- Ties the two rear wheels of a hand cart together, below the bed.
- Datum: the cart's centre line.
- Two legs of 16 mm square tube, centred 150 mm to each side, hold it by welds.
- A separate wheel spindle enters each end with a plain tenon, 11.8 mm in diameter and 30 mm long, and is welded there.
- The wheels' inner bearings begin 176 mm out, and the spindles need a collar between there and this part.
- Wheel load: 650 N upward each, 200 mm out, with the cart tipped on two wheels.
- The part does not turn.
- One per cart, 10,000 a year. Every gram counts, as the cart is lifted by hand.

Between the legs the bending is constant: 650 N × 50 mm = 32.5 N·m. A drawn tube of 16 mm outside and 12 mm inside has a section modulus of 275 mm³, so it sees 118 MPa. That suits S355, which also welds to the legs and spindles without trouble.

The 12 mm bore takes the 11.8 mm tenon with 0.2 mm of clearance, so it needs no boring.

At 332 mm long, each end stands 8 mm outside its leg. That leaves an edge to weld the spindle to, and the 30 mm tenon reaches right through the leg's width and backs up the tube there. It also leaves 10 mm for the collar before the bearing.

The only work is two square saw cuts. The tube weighs about 0.23 kg.

CAD program (FreeCAD, mm):

```python
"""Axle tube, along z from one end; the cart's centre line crosses it at half its length."""

import FreeCAD as App
import Part
from FreeCAD import Vector

AXLE_D = 16
AXLE_WALL, AXLE_L = 2, 332  # a tube with a stub axle in each end

outside = AXLE_D
bore = AXLE_D - 2 * AXLE_WALL
length = AXLE_L

result = Part.makeCylinder(outside / 2, length).cut(Part.makeCylinder(bore / 2, length))
Part.show(result)
```
